Job: the damping piston on an 8 mm damper rod, in a tube of 21 mm bore. Oil must pass through it both ways, by separate routes.

- It sits on a 6 mm spigot, clamped with 8 kN. Up to 15 mm of length is free.
- Rod side: a pack of thin discs, 17 mm across, clamped at the centre under an 8 mm spacer. They open when the rod is pushed in.
- Far side: a stiff disc, 17 mm outside and 9.2 mm inside, sliding on a 9 mm sleeve that bears on the piston. It opens when the rod is pulled out.
- Each disc must shut its own route and leave the other open. A small constant bleed is wanted for slow movement.
- A plastic band, 9 mm long and 20.94 mm outside, is hot pressed onto the piston and must not slide along it.

The pressure difference reaches 120 bar. 100,000 a year.

Six ports and two faces of raised seats would be slow to machine, so the piston is pressed and sintered in steel. Only the band's grooves are turned and the seats ground.

Six 2.5 mm ports stand 60° apart, 6.7 mm from the axis. On each face every second port has a seat 3.6 mm across and 1 mm high. The disc shuts those three, and oil runs under it to the others. The seats' flanks slope at 45°, which suits the punches. A 9 mm hub, level with the seats, takes the clamp. It is smaller than the sliding disc's 9.2 mm bore, so that disc rests on its seats alone.

The bleed is a notch 0.5 mm wide and deep, across one seat on the rod side.

The body is 19.8 mm across and 14 mm long over the seats. Two grooves, 2 mm wide and 0.5 mm deep, key the band and leave 1.45 mm of wall outside the ports. The bore is 6.1 mm.

The model, in CadQuery:

```python
"""Working piston. The rod side is at z = 0."""

from math import radians, tan
import cadquery as cq

TUBE_D = 24
WALL = 1.5
BORE = TUBE_D - 2 * WALL  # EN 10305-1 precision tube, within 0.08
HUB_D = 9
PISTON_D, PISTON_L, PISTON_BORE = 19.8, 14, 6.1
PORTS, PORT_D, PORT_R = 3, 2.5, 6.7  # each way
SEAT_D, SEAT_H, BLEED, DRAFT = 3.6, 1, 0.5, 10  # raised seats round the ports, and a notch across one
GROOVE_D, GROOVE_W, GROOVE_Z = 18.8, 2, (2.5, 6.5)  # they key the band


def annulus(d, bore, length):
    return cq.Workplane("XY").circle(d / 2).circle(bore / 2).extrude(length)


def piston_compact():
    """The piston as pressed. On each face a raised hub and three seats carry the discs, and oil passes under these to the other three ports."""
    hub = cq.Solid.makeCone(HUB_D / 2, HUB_D / 2 + SEAT_H * tan(radians(DRAFT)), SEAT_H)
    seat = cq.Solid.makeCone(SEAT_D / 2, SEAT_D / 2 + SEAT_H, SEAT_H)
    seats = cq.Workplane("XY").polarArray(PORT_R, 0, 360, PORTS).eachpoint(seat)
    face = cq.Workplane(obj=hub).union(seats)
    notch = (
        cq.Workplane("XY")
        .center(PORT_R + SEAT_D / 2, 0)
        .rect(SEAT_D, BLEED)
        .extrude(BLEED, taper=DRAFT)
    )
    return (
        cq.Workplane("XY", origin=(0, 0, SEAT_H))
        .circle(PISTON_D / 2)
        .extrude(PISTON_L - 2 * SEAT_H)
        .union(face)
        .union(face.rotate((0, 0, PISTON_L / 2), (0, 1, PISTON_L / 2), 180))
        .cut(notch)
    )


def piston_holes():
    return (
        cq.Workplane("XY")
        .circle(PISTON_BORE / 2)
        .polarArray(PORT_R, 0, 360, 2 * PORTS)
        .circle(PORT_D / 2)
        .extrude(PISTON_L)
    )


result = piston_compact().cut(piston_holes())
for z in GROOVE_Z:
    result = result.cut(annulus(BORE, GROOVE_D, GROOVE_W).translate((0, 0, z)))
```
